Between a camcorder's base and the metal plate that it is screwed to, a thin layer has to stop the camera from twisting and protect its finish. The plate's top is 120 mm long and 48.8 mm wide, running from 46 mm ahead of the 1/4-20 screw to 74 mm behind it. A 3/8-16 screw stands 40 mm behind the first; their holes in the plate are 6.8 and 10 mm. Both screws are cut for a layer 1 mm thick and then project 4.5 mm into the camera. The camera weighs up to 5 kg and tilts 45° either way, indoors. One per camera head, 150 heads a year.

The screws fix the thickness at 1 mm, which suits the job: a thicker, softer layer would let a 5 kg camera rock on its two screws. NBR sheet grips both the metal and the camera's base.

The pad is 102 × 40 mm, so it supports the camera well to both sides of the screws and stays more than 4 mm inside the plate's long edges. No rubber then hangs over where the plate slides. The corners have a 4 mm radius, since a square corner is where a glued pad starts to lift.

The two holes are 7.8 and 11 mm, half a millimetre clear of the plate's holes all round. The rubber can spread a little when squeezed without catching in the threads. It is laser-cut from sheet and glued to the plate, so it stays put when the camera is changed.

CAD program (FreeCAD, mm):

```python
"""Camera pad."""

import FreeCAD as App
import Part
from FreeCAD import Vector

DOVETAIL_W = 50
PLATE_X = (-46, 74)
PAD_T = 1
CAMERA_SCREWS = {"quarter": (0, 6.35, 1.27, 6.8), "three-eighths": (40, 9.525, 1.588, 10)}  # ISO 1222: x, thread, pitch, hole


def span(x, y, radius):
    """A rectangle between two x and two y."""
    (x0, x1), (y0, y1), r = x, y, radius
    up = Vector(0, 0, 1)
    return Part.Face(Part.Wire([
        Part.makeLine(Vector(x0 + r, y0, 0), Vector(x1 - r, y0, 0)),
        Part.makeCircle(r, Vector(x1 - r, y0 + r, 0), up, 270, 360),
        Part.makeLine(Vector(x1, y0 + r, 0), Vector(x1, y1 - r, 0)),
        Part.makeCircle(r, Vector(x1 - r, y1 - r, 0), up, 0, 90),
        Part.makeLine(Vector(x1 - r, y1, 0), Vector(x0 + r, y1, 0)),
        Part.makeCircle(r, Vector(x0 + r, y1 - r, 0), up, 90, 180),
        Part.makeLine(Vector(x0, y1 - r, 0), Vector(x0, y0 + r, 0)),
        Part.makeCircle(r, Vector(x0 + r, y0 + r, 0), up, 180, 270),
    ]))


def about(size, middle=0):
    return middle - size / 2, middle + size / 2


pad = span((PLATE_X[0] + 14, PLATE_X[1] - 4), about(DOVETAIL_W - 10), 4).extrude(Vector(0, 0, PAD_T))
for x, _, _, hole in CAMERA_SCREWS.values():
    pad = pad.cut(Part.makeCylinder(hole / 2 + 0.5, PAD_T + 2, Vector(x, 0, -1)))

result = pad
Part.show(result)
```
